- Holds the two inductive sensors that read the tool clamp of a motor spindle, and keeps loose leads off the turning shaft.
- Datum: the rear face of the bearing seat. Angles count from the power socket.
- On a 51 mm circle that face has M3 threads at ±90°, lead holes of 5.5 mm at ±165° and an earth screw with an 8 mm washer at 0°.
- Turning parts: a 30 mm locknut to 8.8 mm, then a 20 mm shaft to 20.8 mm.
- Target: a steel collar, 18 mm across, at 25.7 to 29.7 mm. It slides 4 mm forward and 1.5 mm back.
- Sensors: M4 x 0.5, 12 mm long, centred at 26.45 and 29.4 mm, 0.5 mm off the collar. Both must shift together by some tenths at assembly.
- Room: a 62 mm cavity, 36.8 mm deep. A 12 mm push tip enters it along the axis from behind.
- Dry, no load. 1,500 a year.

Nothing loads this part, so it is a light aluminium turning: a sleeve on a 4 mm foot.

The foot stands on shims under its two screws. A 0.5 mm shim is the starting choice, and changing it moves both sensors along the axis together. Flats 38 mm apart cut the foot back to two ears, which clears the lead holes and the earth washer.

The front bore is 32 mm, 1 mm clear of the locknut all round. Behind the shaft's end it narrows to 22 mm. That leaves a 7 mm wall to hold the sensors and still clears the 18 mm collar by 2 mm.

The sensors sit only 2.95 mm apart along the axis, less than their own 4 mm, so their holes are 110° apart round the sleeve. With the outside at 36 mm, 3.5 mm of each sensor stands out, enough for a 2.2 mm jam nut. About 13 mm remains round the sleeve for the leads.

CAD program (build123d, mm):

```python
"""Switch carrier. Carries the clamp sensors and keeps the leads off the shaft.

The part's z = 0 is the foot's front face, one shim (0.5) behind the bearing seat's rear face; z runs rearward.
Sizes in _Z, SEAT_END, SHAFT_L and the places in SWITCHES count from the shaft's front end.
"""

from math import cos, radians, sin
from build123d import *

TAIL_THREAD = (20, 1)
M3_CLEAR = 3.4
CAVITY_D = 62
REAR = (20, 37, 9, 26)  # 71904, in tandem, sprung rearward
REAR_Z = 184
REAR_GAP = 6
REAR_ROWS = (REAR_Z, REAR_Z + REAR[2] + REAR_GAP)
LOCKNUT_Z = REAR_ROWS[1] + REAR[2]
SEAT_END = LOCKNUT_Z + 0.2
LEAD_CIRCLE = 51
CARRIER_L, CARRIER_FOOT, CARRIER_D, CARRIER_FLATS, CARRIER_SCREWS = 35, 4, 36, 38, (90, -90)
CARRIER_SHIM = (3.05, 6, 0.5)  # chosen from 0.2 to 1 to set the sensors along the axis, with a holder clamped
CARRIER_Z = SEAT_END + CARRIER_SHIM[2]
SWITCH_THREAD = (4, 0.5)
LOCKNUT_D = 30
OVERRUN = 1.5
SHAFT_L = 229
STACK_Z, STACK_L, SPRING_SEAT_L = 103.5, 112.4, 3
ABUTMENT_L = 23
ABUTMENT_HEAD = 4
TARGET_L = 4
ABUTMENT_Z = STACK_Z + STACK_L + SPRING_SEAT_L
TARGET_Z = ABUTMENT_Z + ABUTMENT_L - ABUTMENT_HEAD - TARGET_L
SEATED_WITHIN = 0.3
SWITCHES = ((-125, TARGET_Z + TARGET_L - SEATED_WITHIN), (125, TARGET_Z + OVERRUN / 2))  # Home, Tool


def section(*points):
    """Half section through the axis, from (diameter, z) corners."""
    with BuildSketch(Plane.XZ) as sketch:
        Polygon(*[(d / 2, z) for d, z in points], align=None)
    return sketch.sketch


def turned(*rows, mode=Mode.ADD):
    """Revolves rows of (diameter, z) or (diameter, from, to)."""
    points = [(d, z) for d, *places in rows for z in places]
    revolve(section((0, points[0][1]), *points, (0, points[-1][1])), Axis.Z, mode=mode)


def bored(*rows):
    turned(*rows, mode=Mode.SUBTRACT)


def rims(builder, *corners):
    """The circular edges at these (diameter, z) corners."""
    circles = builder.edges().filter_by(GeomType.CIRCLE)
    return [e for e in circles for d, z in corners if abs(2 * e.radius - d) + (e.arc_center - (0, 0, z)).length < 1e-3]


def polar(circle, angles):
    return [(circle / 2 * cos(radians(a)), circle / 2 * sin(radians(a))) for a in angles]


def axial(circle, angles, z, way):
    """Mouths of holes on a circle; each plane's z points into the metal."""
    return [Plane((x, y, z), z_dir=(0, 0, way)) for x, y in polar(circle, angles)]


def radial(radius, angles, z):
    return [Plane((x, y, z), x_dir=(0, 0, 1), z_dir=(-x, -y, 0)) for x, y in polar(2 * radius, angles)]


def drilled(mouths, d, depth):
    with Locations(*mouths):
        Cylinder(d / 2, depth, align=(Align.CENTER, Align.CENTER, Align.MIN), mode=Mode.SUBTRACT)


def flats(across, start, end):
    with Locations(*[(side * across, 0, (start + end) / 2) for side in (1, -1)]):
        Box(across, 2 * across, end - start, mode=Mode.SUBTRACT)


with BuildPart() as p:
    turned((CAVITY_D - 2, 0, CARRIER_FOOT), (CARRIER_D, CARRIER_FOOT, CARRIER_L))
    bored((LOCKNUT_D + 2, 0, SHAFT_L - CARRIER_Z), (TAIL_THREAD[0] + 2, SHAFT_L - CARRIER_Z, CARRIER_L))
    chamfer(rims(p, (CARRIER_D, CARRIER_L)), 1)
    flats(CARRIER_FLATS, 0, CARRIER_FOOT)
    drilled(axial(LEAD_CIRCLE, CARRIER_SCREWS, 0, 1), M3_CLEAR, CARRIER_FOOT)
    for angle, z in SWITCHES:
        drilled(radial(CARRIER_D / 2, [angle], z - CARRIER_Z), SWITCH_THREAD[0], CARRIER_D / 2)

result = p.part
```
